A driverless forklift needs counterweight low in its body, in three equal pieces stacked under a fourth. Together the three must weigh at least 550 kg, with their centre at least 700 mm behind the load axle. Measure x from the centreline and y aft from that axle.

The stack stands on a flat floor and has 240 mm of height. The side walls are at x = ±430, and cables run up inside them, so leave 30 mm. Hydraulic cylinders end at y = 510, and the stern wall is at y = 1,232; from x = ±238 outward it slants forward at 21°. A scanner and its cable cut off the stern corner along a line from (430, 1,099) to (297, 1,232); treat both corners alike. The drive wheel's well takes x = ±215 from y = 830 to the stern.

M20 rods hold the stack down at (±345, 580), (290, 1,112), (-305, 1,060) and (-305, 900). Plan for 900 pieces a year.

Mass in a tight space asks for solid steel. Flame-cut S235 plate needs no pattern, and a third of the 240 mm height gives 80 mm, which is cut in one pass.

The outline is a U round the wheel well. It runs from y = 535 to 1,190 and out to x = ±395, which leaves 35 mm for the cables. The legs stay 15 mm off the well's sides and the bridge 18 mm off its front, so a rough cut edge still drops in. The stern corners are cut off at 45° over 105 mm, clear of the scanner.

The area is about 0.330 m², so each slab weighs 0.330 × 0.080 × 7,850 = 207 kg, and three weigh 621 kg. The legs bring the centre to about 780 mm behind the axle.

Five 24 mm holes pass the M20 rods with 2 mm all round. A flame cuts no clean hole so narrow through 80 mm of plate, so they are drilled. The slabs need no other machining and are only painted.

CAD program (FreeCAD, mm):

```python
"""Ballast slab. Its underside is at z = 0, and y points forward from the load axle, so places aft of it are negative."""

import FreeCAD as App
import Part
from FreeCAD import Vector

WELL_X = 190
WELL_T = 25
WELL_Y = -850
WELL_FRONT_T = 20
SLAB_T = 80
SLAB_X = 395
SLAB_Y = -535
SLAB_TAIL = -1190
SLAB_WELL_X = WELL_X + WELL_T + 15
TIE_RODS, STERN_RODS, ROD_HOLE = [(-345, -580), (345, -580), (290, -1112)], [(-305, -1060), (-305, -900)], 24


def both(half):
    """A whole outline from its right half."""
    return [*half, *((-u, *rest) for u, *rest in reversed(half))]


def prism(corners, height):
    """A solid on z = 0 through corners (u, v, radius)."""
    points = [Vector(u, v, 0) for u, v, radius in corners]
    solid = Part.Face(Part.makePolygon(points + points[:1])).extrude(Vector(0, 0, height))
    for u, v, radius in corners:
        middle = Vector(u, v, height / 2)
        edges = [e for e in solid.Edges if e.CenterOfMass.distanceToPoint(middle) < 0.01]
        solid = solid.makeFillet(radius, edges)
    return solid


def drill(shape, spots, d):
    return shape.cut([Part.makeCylinder(d / 2, SLAB_T + 2, Vector(u, v, -1)) for u, v in spots])


def ballast():
    well_y = WELL_Y + WELL_FRONT_T + 18
    slab = prism(both([
        (SLAB_X, SLAB_Y, 20),
        (SLAB_X, SLAB_TAIL + 105, 30),
        (SLAB_X - 105, SLAB_TAIL, 30),
        (SLAB_WELL_X, SLAB_TAIL, 20),
        (SLAB_WELL_X, well_y, 15),
    ]), SLAB_T)
    return drill(slab, TIE_RODS + STERN_RODS, ROD_HOLE)


result = ballast()
Part.show(result)
```
